Closing the left gear case of a toy robot, this part keeps grease in and hair out and supports the outer ends of the shafts. Taking mm from the axle (y back, z up) and x outboard from the case's face, a 17.7 wheel turns on the axle, 16.7 wheels at (2.8, 10.6), (11.2, 16.9) and (13.0, 27.2), and a 6.3 pinion at (23.4, 27.2), all within x 9.5. With their own pinions, the 16.7 wheels end at x 9.5, 6.7 and 4.6. Their 1.5 pins, pressed into the case, end at x 11.3, 9.6 and 8.3; the first carries the most, with 5.9 N at its teeth. The axle's 3 mm journal runs from x 9.5 to the road wheel at 15.2, at 61 rpm, and passes a 5.5 wide notch in the chassis that should set the drive square. The case offers 1.6 dowels, 4.5 long, at (-4.8, 22.3) and (20.9, 11.9), and 2.3 screws at (-7.4, 16.8) and (17.2, 6.2). The right cover is this one's mirror image, but its 6.3 pinion lies at (2.5, 27.2), so both need room for either place. Yearly need: 50,000.

Three pins, an axle and two dowels must enter one part at once, so the fits decide the design. Only the most loaded pin gets a close hole, 1.52 mm. The other two have 1.7 mm, so scatter between two mouldings can't jam them. All these holes have lead-ins.

The part is an ABS tub drawn along the shafts, with a 1.2 mm end wall and 1.1 mm sides that follow the gears, 0.45 mm off their tips at the mouth and, with the draft, 0.34 mm at the wheel on the axle. That keeps it small and leaves little room for grease to wander.

The road wheel overhangs, so its bearing reaches out to meet it: a 5.2 mm sleeve ends 0.4 mm short of the wheel, with a greased bore of 3.12 mm, 5.15 mm long. At this speed and load plain ABS will do. The sleeve's outside also fits the chassis notch with 0.15 mm a side and so squares the drive. Bosses outside the gear room take the two screws.

The model, in CadQuery:

```python
"""Left gear cover. Here x is the brief's y (back), y is its z (up), and z is its x plus 15.4: the case's face lies at CASE_IN."""

import math
import cadquery as cq

RIB = 1.2  # ribs and inner walls
DRAFT, LONG_DRAFT = 1, 0.6  # degrees: on posts; on the tub's sides and the screws' pilot holes
RIB_R = RIB / 2
BOSS_R = 0.5
PLAY = 0.15  # between mouldings that go together or run
LEAD_IN = 0.3  # at the mouth of a bore
SIDES = (1, -1)  # left, right


def polar(start, length, angle):
    return start[0] + length * math.cos(math.radians(angle)), start[1] + length * math.sin(math.radians(angle))


PILOT = 1.8
BOSS = 4.6
SCREW_L = 8
JOURNAL_D = 3
AXLE_PLAY = 0.12
PIN_D = 1.5
PIN_L = 12
PIN_END = 0.3
PIN_BOSS = 3.4
MODULE = 0.5
SHIFT = 0.35
SETTLE = 0.05  # the shafts stand this much closer than the pitch circles: the load pushes the gears apart by their play
MIDDLE_TEETH, OUTPUT_TEETH, PINION_TEETH = 32, 34, 10
THIRD_WAY, SECOND_WAY, FIRST_WAY = 75, 37, 80  # degrees from each shaft to the next, from the axle up
MOTOR_WAY = {1: 0, -1: 180}  # the left motor lies behind the right one
SHAFTS_APART = MODULE * (MIDDLE_TEETH + PINION_TEETH) / 2 - SETTLE
THIRD = polar((0, 0), MODULE * (OUTPUT_TEETH + PINION_TEETH) / 2 - SETTLE, THIRD_WAY)
SECOND = polar(THIRD, SHAFTS_APART, SECOND_WAY)
FIRST = polar(SECOND, SHAFTS_APART, FIRST_WAY)
MOTOR_AT = {s: polar(FIRST, SHAFTS_APART, MOTOR_WAY[s]) for s in SIDES}
CASE_IN = 15.4
COVER_IN = 25.2
COVER_X = 26.4
SLEEVE_X = 30.2
SLEEVE_D = 5.2
GEAR_L = 4.3
LAYER = 2.1
END_PLAY = 0.15
FIRST_X, SECOND_X = (15.7 + k * LAYER for k in range(2))
OUTPUT_X = 22.5
OUTPUT_W = 2.4
JOURNAL_X = OUTPUT_X + OUTPUT_W
WEB_R = (2.6, 6.2)
RELIEF_D = 9.6
RELIEF = 0.3
PINS = [(FIRST, 11.7, FIRST_X + GEAR_L), (SECOND, 13, SECOND_X + GEAR_L), (THIRD, 14.7, JOURNAL_X)]  # place, where the pin starts, where its gear ends
PIN_ROOMS = (0.2, 0.2, 0.02)  # in the cover. The third pin, which bears the load, locates it; the case alone sets the other two
CASE_SCREWS, CASE_DOWELS, DOWEL_D, DOWEL_L = [(-7.4, 16.8), (17.2, 6.2)], [(-4.8, 22.3), (20.9, 11.9)], 1.6, 4.5
CASE_WALL, CASE_NOTCH = 1.1, (13.7, 1.4, -3.7)
COVER_R = BOSS_R + CASE_WALL


def taper(length, angle=DRAFT):
    return abs(length) * math.tan(math.radians(angle))


def belt(circles, z, grow=0):
    """The outline of a belt laid anticlockwise round circles (x, y, radius); a negative radius is a hollow corner."""
    circles = [(x, y, r + grow) for x, y, r in circles]
    normals = []
    for (ax, ay, ra), (bx, by, rb) in zip(circles, circles[1:] + circles[:1]):
        normals.append(math.atan2(by - ay, bx - ax) - math.acos((ra - rb) / math.hypot(bx - ax, by - ay)))

    def point(k, angle):
        x, y, r = circles[k]
        return x + r * math.cos(angle), y + r * math.sin(angle)

    outline = cq.Workplane("XY", origin=(0, 0, z)).moveTo(*point(-1, normals[-1]))
    for k, leave in enumerate(normals):
        arrive = normals[k - 1]
        sweep = (leave - arrive) % math.tau - (math.tau if circles[k][2] < 0 else 0)
        outline = outline.lineTo(*point(k, arrive)).threePointArc(point(k, arrive + sweep / 2), point(k, leave))
    return outline.close().val()


def belted(circles, z0, z1, grow0=0, grow1=0):
    """A solid from z0 to z1 with a belt's outline, grown at each end by so much."""
    return cq.Workplane(obj=cq.Solid.makeLoft([belt(circles, z0, grow0), belt(circles, z1, grow1)], True))


def post(place, root, tip, d, angle=DRAFT):
    """A round post that tapers from root to a diameter d at tip."""
    return cq.Solid.makeCone(
        d / 2 + taper(tip - root, angle), d / 2, abs(tip - root), cq.Vector(*place, root), cq.Vector(0, 0, math.copysign(1, tip - root))
    )


def cored(place, mouth, end, d):
    """A hole that a core pin leaves, of diameter d half way in."""
    return post(place, mouth, end, d - taper(end - mouth, LONG_DRAFT), LONG_DRAFT)


def bore(place, mouth, end, d, lead=LEAD_IN):
    """A plain hole, upwards, with a lead-in at the mouth."""
    hole = cq.Workplane("XY", origin=(*place, mouth)).circle(d / 2).extrude(end - mouth)
    return hole.union(post(place, mouth, mouth + lead, d, 45))


def root_edge(place, z):
    """Selects the circle round the root of a post."""
    return cq.selectors.NearestToPointSelector((*place, z))


def tip_radius(teeth, shift):
    return MODULE * (teeth / 2 + 1 + shift)


def gear_chamber():
    room = lambda place, teeth: (*place, tip_radius(teeth, -SHIFT) + 0.45)
    return [room((0, 0), OUTPUT_TEETH), CASE_NOTCH, room(SECOND, MIDDLE_TEETH), (*MOTOR_AT[1], 3.6), room(FIRST, MIDDLE_TEETH), (*MOTOR_AT[-1], 3.6)]


def gate_relief(place, face, way):
    """A shallow dish in the wall that a wheel's gate runs past."""
    return post(place, face, face + way * RELIEF, RELIEF_D, 60)


lean, axle = taper(COVER_X - CASE_IN, LONG_DRAFT), (0, 0)

cover = belted(gear_chamber(), CASE_IN, COVER_X, CASE_WALL, CASE_WALL - lean).faces(">Z").edges().fillet(COVER_R)
for place in CASE_SCREWS:
    cover = cover.union(post(place, CASE_IN, CASE_IN + SCREW_L + 1, BOSS - 0.2))
for place in CASE_DOWELS:
    cover = cover.union(post(place, CASE_IN, CASE_IN + DOWEL_L + 1.5, DOWEL_D + 2))

chamber = belted(gear_chamber(), CASE_IN, COVER_IN, 0, -lean).faces(">Z").edges().fillet(BOSS_R)
cover = cover.cut(chamber).cut(gate_relief(axle, COVER_IN, 1))

# sleeve and thrust ring
cover = cover.union(post(axle, COVER_X, SLEEVE_X, SLEEVE_D)).edges(root_edge(axle, COVER_X)).fillet(RIB_R)
cover = cover.union(post(axle, COVER_IN + RELIEF, JOURNAL_X + END_PLAY, 2 * WEB_R[0]))
cover = cover.union(post(THIRD, COVER_X, PINS[2][1] + PIN_L + PIN_END + 0.8, PIN_BOSS + 0.3))
cover = cover.cut(bore(axle, JOURNAL_X + END_PLAY, SLEEVE_X, JOURNAL_D + AXLE_PLAY))

for (place, pin, end), room in zip(PINS, PIN_ROOMS):
    cover = cover.union(post(place, COVER_IN, end + END_PLAY, PIN_BOSS))
    if place != THIRD:
        cover = cover.edges(root_edge(place, COVER_IN)).fillet(BOSS_R)
    cover = cover.cut(bore(place, end + END_PLAY, pin + PIN_L + PIN_END, PIN_D + room, 0.4))

for place in CASE_SCREWS:
    cover = cover.cut(cored(place, CASE_IN, CASE_IN + SCREW_L, PILOT))
for place in CASE_DOWELS:
    cover = cover.cut(bore(place, CASE_IN, CASE_IN + DOWEL_L + 0.5, DOWEL_D + PLAY))

result = cover
```
